Background: a robot wrist finds its tool by pins that enter bushes. This bush receives the main locating pin. Depths are from the cup's floor in the wrist half.

- Hole in the aluminium body: 10 H7, 8 mm deep to a shoulder, 7 mm vent beyond.
- Pin: hardened, guide 5.97 mm across down to 7.3 mm deep, nose 4.3 mm across.
- The pin may arrive 1.5 mm off-centre.
- Play when seated: 0.04 mm at most.
- Side load: 1,429 N.
- The bush must stay tight from 5 to 80 °C, over 100,000 changes.
- One per coupling, 1,000 a year.

Wear over 100,000 entries rules out running the pin in the aluminium. The bush is turned from stainless 420, hardened, and ground inside and out.

Its mouth is a cone that starts 8.8 mm wide and closes at 30° to the axis. Against the 4.3 mm nose, that catches an offset of 2.2 mm. The cone takes 2.4 mm of the length and leaves 4.9 mm of bore on the pin's guide, where 1,429 N gives about 49 MPa.

The bore is 6 mm, so play is 0.03 mm nominally and 0.04 mm at the limits; pressing the bush in closes it a little further.

Aluminium grows more than steel when hot, so the outside is 10.05 mm. After the hole's tolerance and the growth at 80 °C, about 0.018 mm of interference remains. The foot has a slim lead-in and is pressed down to the shoulder.

CAD program (OpenSCAD, mm):

```openscad
// Large bush.

$fn = 96;

LARGE_PIN_D = 6;
LARGE_BUSH_D = 10;
BUSH_LAND = 0.6;
BUSH_CONE = 30;
BUSH_L = 8;
BUSH_PRESS = 0.05; // 0.018 is left at the least, at 80 C
PRESS_LEAD = [0.2, 0.75]; // lead-in of pressed pieces: a side, length

// A bush as (radius, z) points, turned about Z; z = 0 at the mouth.
module bush(d, bore) {
    outer = (d + BUSH_PRESS) / 2;
    mouth = d / 2 - BUSH_LAND;
    rotate_extrude()
        polygon([
            // outside, from the foot up
            [outer - PRESS_LEAD[0], -BUSH_L],
            [outer, PRESS_LEAD[1] - BUSH_L],
            [outer, 0],
            // inside, from the mouth down
            [mouth, 0],
            [bore / 2, (bore / 2 - mouth) / tan(BUSH_CONE)],
            [bore / 2, -BUSH_L]
        ]);
}

bush(LARGE_BUSH_D, LARGE_PIN_D);
```
